Two arms reach out from a rover's beam and hold a steered wheel unit between them. This is the lower one. Distances run from the steering axis toward the beam; the upper face is the datum for height.

- Beam block: its flat face meets the upper face from 119 mm inward. Two 10 mm dowels at 127 and 157 mm; four M6 screws from above, at 126 and 158 mm, 16 mm either side of centre.
- Bearing 6004, 42 × 12 mm, flush with the upper face. It must slide on a wave washer, 41.6 mm outside, 35 mm bore and 2 mm high when fitted, which pushes it up with 180 N.
- Load: 2.0 kN sideways at the bearing.
- Two M3 cable clips underneath, at 31 and 120 mm, 11.5 mm off centre.
- The wheel's tread comes within 38 mm below the upper face; the clips need 10 mm of that.
- Sand; twelve a year.

Sideways load on a cantilever wants width, so the arm is 52 mm wide and 16 mm thick, milled from 7075 plate. It is 191 mm long with a round end about the bearing.

The bearing seat is 42.01 mm and 14 mm deep: 12 for the bearing and 2 for the washer. The slight clearance lets the outer ring slide. A 34 mm hole through the remaining 2 mm leaves a ledge for the washer.

Between bearing and beam a pocket of 76 × 40 mm, 13 mm deep, takes out metal near the centreline, where it does little. Two 6 mm walls and a 3 mm floor remain. At the pocket's end the load acts 115 mm away, and 230 N m on 4,540 mm³ gives 51 MPa.

The four M6 holes are threaded through the full 16 mm, so no nuts hang toward the tread. Reamed dowel holes take the sideways load off the screws.

The part in CadQuery (millimetres):

```python
"""Lower fork arm, drawn upside down: z = 0 is its upper face and z runs downward. The steering axis is at x = 0, and the beam lies toward -x."""

import cadquery as cq

PITCH = {3: 0.5, 4: 0.7, 5: 0.8, 6: 1.0}
SNUG = 0.01  # the sliding seat is so much wider than the bearing
LEAD = 0.5  # lead-in chamfer
FORK_REACH = 142  # beam's middle to kingpin
KING_RING_D = 42
KING_RING_W = 12
ARM_T = 14
ARM_W = 52
ARM_TAIL = 23
ARM_SCREW = 16
DOWEL_D = 10
DOWEL_X = 15
SLIDING_SEAT = KING_RING_D + SNUG
WASHER_BORE = 35
WASHER_H = 2
LOWER_ARM_T = ARM_T + WASHER_H
ARM_POCKET, ARM_POCKET_X, ARM_FLOOR = (76, 40, 9), -77, 3
LEAD_CLIP_REACH = 11.5
ARM_CLIP_X = (-120, -31)
CLIP_THREAD = 7


def about(middle, half):
    return (middle - half, middle + half)


dowels = [(x, 0) for x in about(-FORK_REACH, DOWEL_X)]
fork_screws = [(x, y) for x in about(-FORK_REACH, ARM_SCREW) for y in (-ARM_SCREW, ARM_SCREW)]
clip_screws = [(x, LEAD_CLIP_REACH) for x in ARM_CLIP_X]

# z runs from the face toward the wheel unit to the outer face
arm = (
    cq.Workplane("XY")
    .moveTo(0, -ARM_W / 2)
    .threePointArc((ARM_W / 2, 0), (0, ARM_W / 2))
    .lineTo(-FORK_REACH - ARM_TAIL, ARM_W / 2)
    .lineTo(-FORK_REACH - ARM_TAIL, -ARM_W / 2)
    .close()
    .extrude(LOWER_ARM_T)
)

# bores that something fits, with a lead-in
arm = (
    arm.pushPoints([(0, 0)])
    .circle(SLIDING_SEAT / 2)
    .cutBlind(KING_RING_W + WASHER_H)
    .pushPoints(dowels)
    .circle(DOWEL_D / 2)
    .cutBlind(LOWER_ARM_T)
    .faces("<Z")
    .edges("%CIRCLE")
    .filter(lambda e: e.IsClosed())
    .chamfer(LEAD)
)

length, width, corner = ARM_POCKET
pocket = (
    cq.Workplane("XY")
    .box(length, width, LOWER_ARM_T - ARM_FLOOR, centered=(True, True, False))
    .edges("|Z")
    .fillet(corner)
    .translate((ARM_POCKET_X, 0, 0))
)
arm = arm.cut(pocket)

arm = (
    arm.copyWorkplane(cq.Workplane("XY", origin=(0, 0, LOWER_ARM_T)))
    .pushPoints([(0, 0)])
    .circle((WASHER_BORE - 1) / 2)
    .cutBlind(-LOWER_ARM_T)
    .pushPoints(fork_screws)
    .circle(6 / 2)
    .cutBlind(-LOWER_ARM_T)
)

# Blind threads; the core hole runs three pitches further.
arm = (
    arm.pushPoints(clip_screws)
    .circle((3 - PITCH[3]) / 2)
    .cutBlind(-(CLIP_THREAD + 3 * PITCH[3]))
    .pushPoints(clip_screws)
    .circle(3 / 2)
    .cutBlind(-CLIP_THREAD)
)

result = arm
```
